An 880 kg robot is lifted off the lorry and onto its anchors by its column, with one lifting point on each of two opposite sides.

- The column is a steel tube, 250 mm square with an 8 mm wall, and the part is welded to its flat side.
- Datum: the column's side face and the lifting point's centre height.
- A shackle with a 22 mm pin hooks in. The pin lies horizontally, parallel to the side face.
- A cap stands out 25 mm from the side face, 87 mm above the centre. The slings lean outward to a spreader beam.
- On one side a moving plate passes 23 mm in front of the part's mid-plane.
- Load: 4.3 kN each, doubled for jerks and uneven slings.
- 300 a year, painted with the column.

A flat plate standing upright on the column takes the pull in its own plane, where it is strongest. I make it 64 mm high and round its outer end with a 32 mm radius, so that it stands 56 mm out and has no corner to catch a sling.

The 24 mm hole takes the 22 mm pin with easy play. Its centre is 28 mm out, just beyond the cap's edge, and 16 mm of metal remain outside it.

At the weld, 8.6 kN × 28 mm bends a section 12 mm thick and 64 mm high to about 30 MPa. The metal above the hole shears at about 18 MPa. So 12 mm S235 is enough. Half that thickness also leaves 17 mm to the moving plate. Laser cutting gives outline and hole in one step, and a fillet weld each side fixes it.

CAD program (CadQuery, mm):

```python
"""Hoisting lug, drawn lying flat: x runs out from the column's side face, y up from the centre height, z along the shackle's pin from the plate's mid-plane."""

import cadquery as cq

LUG_H = 64
LUG_OUT = 24
LUG_T = 12
LUG_HOLE = 24

result = (
    cq.Workplane("XY")
    .moveTo(0, -LUG_H / 2)
    .lineTo(LUG_OUT, -LUG_H / 2)
    .threePointArc((LUG_OUT + LUG_H / 2, 0), (LUG_OUT, LUG_H / 2))
    .lineTo(0, LUG_H / 2)
    .close()
    .moveTo(LUG_OUT + 4, 0)
    .circle(LUG_HOLE / 2)
    .extrude(LUG_T / 2, both=True)
)
```
